Eight of these stand in a row at 9 mm pitch under a pipettor's aluminium cylinder block, and each carries a disposable tip, airtight, on its lower end. The tip's mouth is 5.2 mm with a 1:12 taper, and it should seat 6.5 mm deep. From the block's underside, a 4.0 mm bore with a 0.5 mm lead-in runs up to the cylinder. Below, a fixed plate with 6 mm holes reaches down to 8 mm. A stripper plate with 5.9 mm holes rests from 8 to 11 mm and moves 5.5 mm further down to push tips off. A single part may take the whole push of 335 N, which is the drive's peak and the head's weight together. Humid air passes through it, and 320 are needed a year.

Tip fit comes first. The cone has the tip's own 1:12 taper, from 4.75 to 5.5 mm over 9 mm. At 6.5 mm deep it measures 5.29 mm, so it is 0.09 mm larger than the tip's mouth and seals. The mouth then waits 2.5 mm below the stripper, which has 3 mm of stroke left to push it free.

Above the cone a 5.5 mm shank passes the stripper with 0.2 mm all round. A shoulder meets the block, so the push doesn't load the bonded joint. On the ring outside the lead-in it presses with 335 / 4.1 = 82 MPa, which the aluminium bears. The 3.96 mm spigot is 6 mm long and leaves a thin gap for retaining compound, which also seals it.

Free-cutting stainless 303 resists damp and wear. The piece is 26 mm long, so its 2 mm bore is drilled from both ends in two collet chuckings.

The model, in CadQuery:

```python
"""Nozzle. Datum: the middle of its lower end, z up; the cylinder block's underside lies at z = 20."""

import cadquery as cq

CYLINDERS = (-54, 54), (4, 27), (20, 70)
NOZZLE_CONE, NOZZLE_SHANK, NOZZLE_SPIGOT, NOZZLE_BORE = (4.75, 9), 5.5, (4, 6), 2
NOZZLE_PLAY, NOZZLE_LEAD = 0.04, (0.3, 0.8)

shoulder, spigot = CYLINDERS[2][0], (NOZZLE_SPIGOT[0] - NOZZLE_PLAY) / 2
top = shoulder + NOZZLE_SPIGOT[1]

result = (
    cq.Workplane("XZ")
    .polyline([
        (NOZZLE_BORE / 2, 0),
        (NOZZLE_CONE[0] / 2, 0),
        (NOZZLE_SHANK / 2, NOZZLE_CONE[1]),
        (NOZZLE_SHANK / 2, shoulder),
        (spigot, shoulder),
        (spigot, top - NOZZLE_LEAD[1]),
        (spigot - NOZZLE_LEAD[0], top),
        (NOZZLE_BORE / 2, top),
    ])
    .close()
    .revolve(360, (0, 0, 0), (0, 1, 0))
)
```
